Inside a 50 ohm coaxial plug this piece holds the centre pin on the axis of the outer conductor, from -65 to +165 °C and at 750 V rms. Depths are from the plug's contact plane. The outer conductor's bore is 7.15 as far as 6.2, where its spring fingers end, then 7.05 from 6.5 to a floor at 12.2 with a 2.8 hole. A ridge there narrows it to 6.7, ramped from 9.4 and square at 10.4.

The pin is pushed in from behind with 20 N at most. It has a 2.14 shank, a barb of 2.25 with its square face at 6.3 and its nose at 5.6, and a 2.7 collar from 10.9 to 11.4, followed by a 2.6 spacer. The standard wants the front rim at least 0.15 back, and a recess at least 4.83 wide and 5.33 deep from the plane. We need 200,000 a year.

PTFE stands the temperature and gives 60 / √2.08 x ln(7.05 / 2.14) = 49.6 ohm round the shank where it grips it. In the 2.3 passage a ring of air, 0.08 thick, raises that to 51.2 ohm. I turn it from rod.

The rear is 7.1 across, a light press in the 7.05 bore, with a tapered lead-in. A groove down to 6.7 snaps behind the ridge; its catch face lies at 10.5, 0.1 past the ridge, so the piece always reaches the floor. The front tube is 6.95, which leaves the fingers 0.1 to bend and then backs them. Its rim is 0.3 behind the plane, and the recess is 4.85 wide with its floor at 5.5.

The pin's hole has four steps. A 2.3 passage lets the barb run free. A land of 2.1, about 1.5 long, grips the shank. A 2.5 pocket, 0.9 deep, takes the barb, which catches there with 0.1 play. At the rear a 2.8 pocket, 1.3 deep, stops the collar and takes the end of the spacer.

CAD program (OpenSCAD, mm):

```openscad
// Insulator. Its front rim is at z = 0, which is 0.3 behind the contact plane, and its rear points to -Z.

$fn = 96;

RECESS_D = 4.85;
RECESS_FLOOR = 5.5;
RIM_BACK = 0.3;  // the insulator's rim behind the plane
EDGE = 0.15;  // broken edges
FINGER_L = 6.2;
SEAT_FLOOR = 12.2;
BARB_D = 6.7;  // a ridge in that seat, behind which the insulator catches
BARB_AT = 10.4;
BARB_L = 1.0;
PLAY = 0.1;  // behind each barb, so that it goes fully home
TUBE_D = 6.95;  // backs the fingers before they take a set
PLUG_D = 7.1;  // pressed into the body; 50 ohm round the pin's shank
PIN_HOLE = 2.1;  // the short land that grips the pin
PIN_HOLE_L = 1.5;
PASSAGE_D = 2.3;  // lets the pin's barb run free up to that land
FRONT_POCKET_D = 2.5;  // for the pin's barb
FRONT_POCKET_L = 0.9;
REAR_POCKET_D = 2.8;  // for the pin's collar and the spacer
REAR_POCKET_L = 1.3;
INSULATOR_L = SEAT_FLOOR - RIM_BACK;
INSULATOR_CATCH = BARB_AT + PLAY - RIM_BACK;
PASSAGE_DEEP = SEAT_FLOOR - RECESS_FLOOR - FRONT_POCKET_L - PIN_HOLE_L;
DRILL_POINT = 118;
INSULATOR_OUTSIDE = [
    [TUBE_D - EDGE, 0], [TUBE_D, EDGE],
    [TUBE_D, FINGER_L], [PLUG_D, FINGER_L + 2 * EDGE],
    [PLUG_D, INSULATOR_CATCH - BARB_L - 2 * EDGE], [BARB_D, INSULATOR_CATCH - 3 * EDGE],
    [BARB_D, INSULATOR_CATCH], [PLUG_D, INSULATOR_CATCH],
    [PLUG_D, INSULATOR_L - 3 * EDGE], [PLUG_D - 2 * EDGE, INSULATOR_L]
];

function points(outline) = [for (p = outline) [p[0] / 2, -p[1]]];

function drill_tip(d) = d / 2 / tan(DRILL_POINT / 2);

function reversed(list) = [for (i = [len(list) - 1 : -1 : 0]) list[i]];

floor = RECESS_FLOOR - RIM_BACK;
passage_end = INSULATOR_L - PASSAGE_DEEP;
land_end = passage_end - drill_tip(PASSAGE_D) + drill_tip(PIN_HOLE);  // where the drill's point meets the pin hole
bore = [
    [RECESS_D + 2 * EDGE, 0], [RECESS_D, EDGE], [RECESS_D, floor],
    [FRONT_POCKET_D, floor], [FRONT_POCKET_D, floor + FRONT_POCKET_L],
    [PIN_HOLE, floor + FRONT_POCKET_L], [PIN_HOLE, land_end],
    [PASSAGE_D, passage_end], [PASSAGE_D, INSULATOR_L - REAR_POCKET_L],
    [REAR_POCKET_D, INSULATOR_L - REAR_POCKET_L], [REAR_POCKET_D, INSULATOR_L - EDGE],
    [REAR_POCKET_D + 2 * EDGE, INSULATOR_L]
];

module insulator() {
    rotate_extrude()
        polygon(points(concat(INSULATOR_OUTSIDE, reversed(bore))));
}

insulator();
```
